We are looking for the trim ring round the control console of a robotic mower. Origin on the ground under the rear axle; x sideways, y forward, z up.

It fills an opening in the crowned top cover, from y -73 to 297. The opening is 238 mm wide at y -24, 257 at y 128 and 229 at y 255. Along the centre line the cover's outer face is at z 238, 239, 233, 224 and 200 for y -73, 45, 120, 200 and 297; at the sides it is about 5 mm lower. The cover is 3 mm thick. The shell's deck lies 2 mm under it and reaches 11 mm further inward, so the ring can be held between the two.

The console, 130 mm wide from y -27 to 251, stands still while ring and shell float up to 5 mm and can be lifted 6 mm. Its flap is hinged at y 254, z 202, and reaches 237 mm from there. It opens forward and comes to rest on the ring, with up to 20 N on the flap's tip.

The chassis lid under the console stands still too. Its top is at z 188, with a 3 mm bevel round it. Its front edge lies at y 258 as far as x ±50, and runs back from there to y 244 at x ±66.

Full sun and rain; 20,000 a year.

The ring is seen from above all day, so it is ASA, which hardly chalks or fades in the sun. Its surface curves two ways, which injection moulding gives freely.

A flange 5 mm wide and just under 2 mm thick runs all round the outside. It lies between deck and cover and is held when the cover goes on, so the ring needs no screws or clips of its own.

Inside the flange the ring rises flush with the cover and runs level for 14 mm. This border hides the edge of the deck. It then slopes down to a foot 16 mm below the crown, about 2 mm thick at the rear and up to 3 mm elsewhere.

The foot stays about 9 mm ahead of the console's hinge lugs and about 20 mm from its sides and rear, so 5 mm of float never brings them together.

The chassis lid is nearer, and sets the foot's height. Around x ±49 a foot 20 mm below the crown would have its underside at z 185.4, below the lid's top, and only 4.4 mm ahead of its bevelled edge. A full knock from the front would drive it against the lid 0.6 mm before the float ends, and a slanting one would do so sooner. At 16 mm below the crown the underside is at z 189.5 there, 1.5 mm above the lid's top, so the foot passes over the lid.

The rounded inner edge of the front border stops the open flap, 28 mm ahead of its hinge. Both faces are crowned, so they touch only near the middle, and 20 N on the flap's tip press there with 20 x 237 / 28 = 169 N. The slope stiffens this edge and spreads the load over some 50 mm. The border, 3 mm thick, then bends over 12 mm with 169 x 12 / (50 x 3² / 6) = 27 MPa, 60% of ASA's yield of 45 MPa.

CAD program (CadQuery, mm):

```python
"""Bezel."""

import math
import cadquery as cq

ROOF = [(-112, 228, 3600, 104, 142, 22), (-88, 236, 3400, 112, 148, 23), (-60, 239, 3200, 120, 153, 24),
        (-10, 240, 3200, 128, 159, 25), (45, 239, 3200, 131, 163, 26), (120, 233, 3000, 132, 165, 28),
        (200, 224, 2500, 131, 167, 31), (260, 211, 1950, 128, 170, 34), (295, 201, 1600, 124, 171, 37),
        (345, 183, 1200, 116, 169, 36), (385, 165, 1000, 108, 165, 33), (421, 146, 920, 100, 160, 30)]
FLANK_LEAN = 5
COVER_WALL = 3
DECK_BELOW = 5  # the shell's deck under the roof line
BEZEL = [(0, 297, 0, 267), (40, 297, 28, 267), (85, 288, 56, 262), (119, 260, 77, 243), (127, 205, 84, 200), (129, 130, 87, 130),
         (128, 40, 85, 45), (123, -30, 82, -12), (95, -66, 66, -42), (45, -73, 36, -48), (0, -73, 0, -48)]
BEZEL_FLAT, BEZEL_DEPTH, BEZEL_FLANGE = 14, 16, 5  # 20 deep, the foot would strike the chassis lid as the shell floats


def tan(degrees):
    return math.tan(math.radians(degrees))


def curve(points):
    """A fair curve that the points steer, from the first to the last."""
    spans = len(points) - 3
    through = [points[0],
               points[1] * (1 / 4) + points[2] * (7 / 12) + points[3] * (1 / 6),
               *((a + p * 4 + b) * (1 / 6) for a, p, b in zip(points[2:-4], points[3:], points[4:])),
               points[-4] * (1 / 6) + points[-3] * (7 / 12) + points[-2] * (1 / 4),
               points[-1]]
    tangents = [(points[1] - points[0]) * 3, (points[-1] - points[-2]) * 3]
    return cq.Edge.makeSpline(through, tangents=tangents, parameters=[float(u) for u in range(spans + 1)], scale=False)


def ring(half):
    """A closed curve from its right half, which starts and ends on the centre line."""
    return cq.Wire.assembleEdges([curve(half), curve([cq.Vector(-p.x, p.y, p.z) for p in reversed(half)])])


def heading(points, i):
    """The way that a half outline runs at its point i."""
    if i in (0, len(points) - 1):
        return cq.Vector(1 if i == 0 else -1, 0, 0)
    return ((points[i] - points[i - 1]).normalized() + (points[i + 1] - points[i]).normalized()).normalized()


def level(half, z, inset=0.0):
    """A half outline (x, y), moved inward and laid at a height, or so that its curve lies on a surface z(x, y)."""
    flat = [cq.Vector(p[0], p[1], 0) for p in half]
    moved = [p + heading(flat, i).cross(cq.Vector(0, 0, inset)) for i, p in enumerate(flat)]
    points = [cq.Vector(p.x, p.y, z(p.x, p.y) if callable(z) else z) for p in moved]
    if callable(z):
        passes = [points[0], *((a + p * 4 + b) * (1 / 6) for a, p, b in zip(points, points[1:], points[2:])), points[-1]]
        points = [p + cq.Vector(0, 0, z(q.x, q.y) - q.z) for p, q in zip(points, passes)]
    return points


def bands(rings, blends):
    """Faces from ring to ring; each inner ring is a crease, blended over so many mm to both sides."""
    faces, last = [], rings[0]
    for before, row, after, blend in zip(rings, rings[1:], rings[2:], blends):
        backs = [min(blend, 0.45 * (a - p).Length, 0.45 * (b - p).Length) for a, p, b in zip(before, row, after)]
        start, end = ([p + (q - p).normalized() * s for p, q, s in zip(row, other, backs)] for other in (before, after))
        middle = [(a + b + p * 2) * (1 / 4) for a, p, b in zip(start, row, end)]
        faces += cq.Solid.makeLoft([ring(last), ring(start)], True).Faces()
        if blend:
            faces += cq.Solid.makeLoft([ring(start), ring(middle), ring(end)]).Faces()
        last = end
    return faces + cq.Solid.makeLoft([ring(last), ring(rings[-1])], True).Faces()


def sewn(faces):
    solid = cq.Solid.makeSolid(cq.Shell.makeShell(faces))
    return solid.fix() if solid.Volume() < 0 else solid


def raised(half, z0, z1, inset=0.0):
    """An outline raised from z0 to z1."""
    return cq.Workplane(obj=cq.Solid.makeLoft([ring(level(half, z, inset)) for z in (z0, z1)], True))


def between(rows, at):
    """The row of a table at a value of its first column, on smooth curves through the rows."""
    k = min(max(sum(r[0] <= at for r in rows) - 1, 0), len(rows) - 2)
    step = rows[k + 1][0] - rows[k][0]
    t = (at - rows[k][0]) / step

    def slope(i, c):
        j = min(max(i, 1), len(rows) - 2)
        a, b, d = rows[j - 1:j + 2]
        left, right = (b[c] - a[c]) / (b[0] - a[0]), (d[c] - b[c]) / (d[0] - b[0])
        return left + (right - left) * (2 * rows[i][0] - a[0] - b[0]) / (d[0] - a[0])

    return [(1 + 2 * t) * (1 - t) ** 2 * rows[k][c] + t * t * (3 - 2 * t) * rows[k + 1][c]
            + step * t * (1 - t) * ((1 - t) * slope(k, c) - t * slope(k + 1, c)) for c in range(1, len(rows[0]))]


def roof_z(x, y, under=0.0):
    """Height of the crown, or of a surface that lies a thickness under it."""
    height = lambda at: between(ROOF, at)[0] - x * x / between(ROOF, at)[1]
    return height(y) - under * math.hypot(1, height(y + 0.5) - height(y - 0.5), 2 * x / between(ROOF, y)[1])


def roof(under=0.0, eaves=False):
    """The body under the roof line: crown, shoulders and flanks, or eaves that run straight out from the shoulders."""
    sections, count = [], 24
    for i in range(count):
        y = ROOF[0][0] + (ROOF[-1][0] - ROOF[0][0]) * i / (count - 1)
        _, _, start, corner, drop = between(ROOF, y)
        start, corner = start - under / 4, corner - under
        top, edge = roof_z(0, y, under), roof_z(start, y, under)
        knee = edge - 2 * (top - edge) * (corner - start) / start
        drop -= under * 0.8
        points = [(start, edge), (corner, knee), (corner + drop * tan(FLANK_LEAN), knee - drop)]
        points += [(260, knee - drop), (260, 10)] if eaves else [(corner + (knee - 10) * tan(FLANK_LEAN), 10)]
        right, left = ([cq.Vector(side * x, y, z) for x, z in points] for side in (1, -1))
        straight = right[2:] + left[:1:-1]
        sections.append(cq.Wire.assembleEdges([
            cq.Edge.makeBezier([left[0], cq.Vector(0, y, 2 * top - edge), right[0]]),
            cq.Edge.makeBezier(right[:3]),
            *(cq.Edge.makeLine(a, b) for a, b in zip(straight, straight[1:])),
            cq.Edge.makeBezier(left[2::-1])]))
    return cq.Workplane(obj=cq.Solid.makeLoft(sections))


def bezel_rings():
    """The bezel's section, from its leg over the flat and down the slope, and back underneath."""
    foot = [p[2:] for p in BEZEL]
    under = lambda depth: lambda x, y: roof_z(x, y, depth)
    return [level(BEZEL, under(DECK_BELOW - 1), -0.1), level(BEZEL, under(0)), level(BEZEL, under(0), BEZEL_FLAT), level(foot, under(BEZEL_DEPTH)),
            level(foot, under(BEZEL_DEPTH + 3.2), -0.1), level(BEZEL, under(3), BEZEL_FLAT - 0.8), level(BEZEL, under(3), 2.6), level(BEZEL, under(DECK_BELOW - 1), 2.5)]


rings = bezel_rings()
bezel = (
    raised(BEZEL, 170, 250, -BEZEL_FLANGE)
    .cut(raised(BEZEL, 170, 250, 2))  # the flange is held between deck and top cover
    .intersect(roof(COVER_WALL + 0.05))
    .cut(roof(DECK_BELOW, eaves=True))
    .union(cq.Workplane(obj=sewn(bands(rings + rings[:1], (0.8, 5, 1, 0, 3, 0, 0)))))  # the 5 rounds the edge that stops the open flap
)

result = bezel
```
